Moulds on a dispensing table are pushed sideways by hand against a stop, so that each lands in the same place. Design that stop. The table is 15 mm thick aluminium with three M5 threads in a line, 125 mm apart, 11 mm in from its side edge, which the stop may not overhang. From the middle thread it is 190 mm to the table's front edge, whose corner is rounded at 15 mm, and 195 mm to another stop at the back. Needles pass over at 12 mm above the table. One may be set 2 mm lower, and all of them drop by 3.6 mm if the drive presses the head onto its end buffers at full thrust. Expect 100 N from a hand, and colour spills that are scraped off. Two go on each table, 240 a year: one at its left edge, the other on a like row of threads along its middle line.

The needles decide the height. At 8 mm the fence leaves 4 mm in normal work, 2 mm under a needle set low, and 0.4 mm with the head pressed onto its buffers. Both together take 5.6 mm, so the fence as drawn is 1.6 mm too high for a needle set fully low, which would strike it. It must come down to 6 mm, which leaves 0.4 mm even then.

A sawn flat bar of 6061-T6 is enough, grey anodised so that colour scrapes off. It is 22 mm wide, which puts its edge flush with the table's. Its 320 mm length stops short of the rounded corner in front and leaves 35 mm at the back, so a mould's corner never jams where the two stops meet.

Three M5 cap screws sit in 5.5 mm deep counterbores, with their 5 mm heads below the surface. The 2.5 mm left under them is ample for a 100 N push. The 6 mm bar is too thin for these heads: it needs M5 cap screws with low heads, 3.5 mm high, in 4 mm deep counterbores. The 2 mm left under those is still ample.

The model, in build123d:

```python
"""Side fence."""

from build123d import *

CLEAR = {3: 3.4, 4: 4.5, 5: 5.5, 6: 6.6, 8: 9, 10: 11}  # ISO 273 medium
COUNTERBORE = {4: 7.5, 5: 9.5, 6: 11, 8: 14}
SUB = Mode.SUBTRACT
MIDDLE = [(0, 0)]


def row(count, pitch, middle=0):
    return [middle + (k - (count - 1) / 2) * pitch for k in range(count)]


def grid(xs, ys):
    return [(x, y) for x in xs for y in ys]


FENCE_H, FENCE_W, FENCE_L, FENCE_SCREWS = 8, 22, 320, row(3, 125)  # the needles normally pass 4 above the fence


def span(size):
    """A size about the middle, or a pair from - to."""
    return sorted(size) if isinstance(size, tuple) else (-size / 2, size / 2)


def block(x, y, z, mode=Mode.ADD):
    sides = [span(size) for size in (x, y, z)]
    with Locations(tuple(low for low, _ in sides)):
        Box(*(high - low for low, high in sides), align=Align.MIN, mode=mode)


def boss(d, z, at=MIDDLE, plane=Plane.XY, mode=Mode.ADD):
    low, high = span(z)
    with Locations(*[plane.location * Pos(x, y, (low + high) / 2) for x, y in at]):
        Cylinder(d / 2, high - low, mode=mode)


def holes(d, z, at=MIDDLE, plane=Plane.XY):
    boss(d, z, at, plane, SUB)


def counterbored(thread, sink, z, at, plane=Plane.XY):
    top = span(z)[1]
    holes(CLEAR[thread], z, at, plane)
    holes(COUNTERBORE[thread], (top - sink, top), at, plane)


length = FENCE_L
width = FENCE_W
screws = FENCE_SCREWS

with BuildPart() as strip:
    block(length, width, (0, FENCE_H))
    counterbored(5, 5.5, (0, FENCE_H), grid(screws, [0]))

result = strip.part
```
